In the gearbox of a floor roller, one gear passes the drive on to the roller's own gear at equal speed, 1,200 rpm, turning freely on a fixed steel pin of 2 mm. From the pin's axis, the 36-tooth acetal roller gear lies 21.6 mm away and a driving 12-tooth acetal pinion 14.4 away, 157 degrees round from it; all have module 0.6 and 20 degrees, and both partners a profile shift of +0.3. Bosses leave 8.3 mm along the pin; from its lower end the roller gear's teeth span 0.15 to 4.55, and above 4.9 another gear comes within 5 of the axis. The roller takes up to 0.17 N m, in grease, and 100,000 gearboxes are built a year.

Both partners are acetal, which wears against itself, so this gear is nylon PA6. It has 36 teeth with a shift of -0.3, which matches the partners' +0.3 at the given distances, and a face 4.4 wide like the roller gear's.

At the peak each mesh pushes with 0.17 / 0.0108 = 16 N. The meshes lie almost opposite each other, so the pushes add up to about 30 N on the pin. A hub 8 mm long keeps the gear from tilting. The mean pressure in it is 30 / (2 × 8) = 1.9 MPa, but the teeth push 2.2 above its lower end, not at its middle. So the pressure is highest at that end, 2 × 30 / (2 × 6.6) = 4.5 MPa, and fades to nothing 3 × 2.2 = 6.6 up. That is still only about a tenth of the stress at which moist nylon yields. Above the teeth the hub is only 5.6 across, clear of the gear passing there.

The bore is 2.2, for free running. A recess leaves a 2.4 mm web and a thin rim, so the moulding cools evenly and stays round. The gate sits in a 0.4 mm dimple, where its stub can't rub.

The model, in build123d:

```python
"""Idler gear."""

import math
from build123d import *

DRAFT = 1
RIB_DRAFT = 0.6
MODULE, SHIFT, BACKLASH = 0.6, 0.3, 0.1
PINION = 12
OUTPUT = 36
OUTPUT_W = 4.4
GEAR_BORE = 2.2
IDLER_HUB = 8
GEAR_GATE = (4, 0)
GATE_PAD = 2.4
GATE_DIMPLE = 0.4


def polar(r, degrees):
    return r * math.cos(math.radians(degrees)), r * math.sin(math.radians(degrees))


def lean(height, draft=DRAFT):
    return abs(height) * math.tan(math.radians(draft))


def rect(x0, x1, y0, y1, r=0):
    return [(x0, y0, r), (x1, y0, r), (x1, y1, r), (x0, y1, r)]


def outline(corners, inset=0, z=0):
    """A closed wire through corners (x, y) or (x, y, radius), moved inward by inset."""
    if sum(a[0] * b[1] - a[1] * b[0] for a, b in zip(corners, corners[1:] + corners[:1])) < 0:
        corners = corners[::-1]
    spots, ends = [Vector(c[0], c[1], z) for c in corners], []
    for k, spot in enumerate(spots):
        come, go = (spot - spots[k - 1]).normalized(), (spots[(k + 1) % len(spots)] - spot).normalized()
        turn = math.atan2(come.cross(go).Z, come.dot(go))
        inward = Vector(0, 0, 1).cross(come + go).normalized()
        tip, side = spot + inward * (inset / math.cos(turn / 2)), math.copysign(1, turn)
        r = max(corners[k][2] - side * inset, 0.1) if corners[k][2:] and corners[k][2] else 0
        back = r * math.tan(abs(turn) / 2)
        ends.append((tip - come * back, tip + inward * (side * r * (1 / math.cos(turn / 2) - 1)), tip + go * back))
    edges = []
    for (start, middle, end), following in zip(ends, ends[1:] + ends[:1]):
        if (end - start).length > 1e-6:
            edges.append(Edge.make_three_point_arc(start, middle, end))
        if (following[0] - end).length > 1e-6:
            edges.append(Edge.make_line(end, following[0]))
    return Wire(edges)


def post(at, d, z0, z1, draft=None):
    """A round boss or hole of diameter d at z0, which its draft makes smaller toward z1."""
    draft = (RIB_DRAFT if abs(z1 - z0) > 3.01 else 0) if draft is None else draft
    foot = Plane((at[0], at[1], z0), x_dir=(1, 0, 0), z_dir=(0, 0, z1 - z0))
    return Solid.make_cone(d / 2, d / 2 - lean(z1 - z0, draft), abs(z1 - z0), foot) if draft else Solid.make_cylinder(d / 2, abs(z1 - z0), foot)


def pin(at, d, z0, z1):
    return post(at, d, z0, z1, 0)


def turned(profile, at=(0, 0)):
    """A profile of corners (r, z) revolved about an upright axis."""
    return Solid.revolve(Face(outline(profile)).moved(Rot(90, 0, 0)), 360, Axis.Z).moved(Location((at[0], at[1], 0), (0, 0, -90)))


def cut(*tools):
    add(list(tools), mode=Mode.SUBTRACT)


def toothed(teeth, shift=None):
    """The face of an involute spur gear of 20 degrees, with a tooth on +x."""
    shift = (SHIFT if teeth == PINION else -SHIFT) if shift is None else shift
    pitch, pressure = MODULE * teeth / 2, math.radians(20)
    base, root, tip = pitch * math.cos(pressure), pitch + MODULE * (shift - 1.25), pitch + MODULE * (shift + 1)
    involute = lambda r: math.tan(a := math.acos(min(base / r, 1))) - a
    half = lambda r: math.degrees((MODULE * (math.pi / 2 + 2 * shift * math.tan(pressure)) - BACKLASH) / (2 * pitch) + involute(pitch) - involute(r))
    low, edges = max(base, root), []
    for k in range(teeth):
        on = lambda r, side, n=k: Vector(*polar(r, 360 * n / teeth + side * half(r)))
        edges += [Edge.make_line(on(root, -1), on(low, -1))] if low > root else []
        edges += [Edge.make_three_point_arc(on(low, -1), on((low + tip) / 2, -1), on(tip, -1)), Edge.make_line(on(tip, -1), on(tip, 1))]
        edges += [Edge.make_three_point_arc(on(tip, 1), on((low + tip) / 2, 1), on(low, 1))]
        edges += [Edge.make_line(on(low, 1), on(root, 1))] if low > root else []
        edges += [Edge.make_line(on(root, 1), on(root, -1, k + 1))]
    return Face(Wire(edges))


with BuildPart() as gear:
    extrude(toothed(OUTPUT), OUTPUT_W)
    cut(turned(rect(2.8, 8.4, OUTPUT_W - 2, 10)), pin(GEAR_GATE, GATE_PAD, 0, GATE_DIMPLE))
    add(post((0, 0), 5.6, OUTPUT_W, IDLER_HUB))  # the long hub keeps the gear from tilting on the pin
    cut(pin((0, 0), GEAR_BORE, 0, 10))

result = gear.part
```
